The receiving antenna of a terahertz head must be held at a fixed distance from the lens and be aimed by hand during calibration.

Datum: the seat on the head's side, distances outward.
- Head: thread M24 × 1, at least 10 mm deep, in a recess Ø51 that is 2 mm deep.
- Antenna: Ø25, 42 mm long, with a fibre connector 3 mm longer at its outer end. Its front face belongs at 23 mm.
- The beam is a cone from the antenna's front to a lens of 34 mm clear diameter, 94 mm away. Nothing may cut it.
- Aim: adjustable by about 0.5° each way, then locked. The antenna must come out for repair.
- The connector should not stand out beyond the barrel, where it could be knocked.
- One per head, 1,000 a year.

Distance comes from a turned shoulder and aim from screws. The barrel is turned and threaded from thick 6061-T6 tube, then slotted, tapped, tumbled and black anodised.

The neck has an M24 × 1 thread and an undercut, so the Ø50 collar pulls up flat on its seat. The collar is 14 mm long, for a good grip by hand. At 23 mm a shoulder stops the antenna. Below it the bore is Ø16; the beam is 2 × 17 × 31 / 94 = 11 mm wide where it leaves the neck, so it passes freely.

The upper bore is 25.5, which leaves the antenna 0.5 mm of play. Two rows of four M3 set screws, 19 mm apart, use that play to aim it: over the antenna's length, 0.5 / 42 allows 0.7° each way. They also lock it. The screws sit in raised Ø33 bands. The barrel is 70 mm long and covers the connector, which ends at 68. Two side slots of 32 × 7 mm lie between the screws.

CAD program (CadQuery, mm):

```python
"""Head barrel."""

import cadquery as cq

LEAD_IN = 0.5
COLLAR_D, COLLAR_H, BARREL_D, BARREL_L = 50, 14, 33, 70
BARREL_BORE, BARREL_NECK = 25.5, 8
RECEIVER_FLOOR = 23
BARREL_BANDS, BARREL_BAND_W = (35, 54), 12
BARREL_SLOT = (45, 32, 7)  # middle, length, width


def spaced(count, start=0.0):
    return [start + 360 * k / count for k in range(count)]


def chamfered(corners):
    """Corners (diameter, z) or (diameter, z, chamfer) of a closed half section, as points (radius, z)."""
    points = [cq.Vector(c[0] / 2, c[1]) for c in corners]
    out = []
    for k, (corner, point) in enumerate(zip(corners, points)):
        near = (points[k - 1], points[(k + 1) % len(points)])
        out += [point + (other - point).normalized() * corner[2] for other in near] if len(corner) > 2 else [point]
    return [(p.x, p.y) for p in out]


def head_barrel_section(lift, floor):
    bands = [corner for z in BARREL_BANDS for corner in ((BARREL_D - 0.6, z - BARREL_BAND_W / 2 - 0.8), (BARREL_D, z - BARREL_BAND_W / 2),
                                                         (BARREL_D, z + BARREL_BAND_W / 2), (BARREL_D - 0.6, z + BARREL_BAND_W / 2 + 0.8))]
    end = -BARREL_NECK - lift
    return [(16, end), (24, end, 0.8), (24, -2 - lift), (22.4, -2 - lift), (22.4, -lift), (COLLAR_D, -lift, LEAD_IN), (COLLAR_D, COLLAR_H, LEAD_IN), (BARREL_D - 0.6, COLLAR_H),
            *bands, (BARREL_D - 0.6, BARREL_L, LEAD_IN), (BARREL_BORE, BARREL_L, 1), (BARREL_BORE, floor), (16, floor)]


lift = 0
floor = RECEIVER_FLOOR

barrel = (
    cq.Workplane("XZ")
    .polyline(chamfered(head_barrel_section(lift, floor)))
    .close()
    .revolve(360, (0, 0), (0, 1))
)

slot = (
    cq.Workplane("YZ")
    .center(0, BARREL_SLOT[0])
    .slot2D(*BARREL_SLOT[1:], angle=90)
    .extrude(BARREL_D, both=True)
)
barrel = barrel.cut(slot)

# one column of screw holes, from the bore outward
screws = (
    cq.Workplane("YZ")
    .pushPoints([(0, z) for z in BARREL_BANDS])
    .circle(3 / 2)
    .extrude(BARREL_D)
)
for angle in spaced(4, 45):
    barrel = barrel.cut(screws.rotate((0, 0, 0), (0, 0, 1), angle))

result = barrel
```
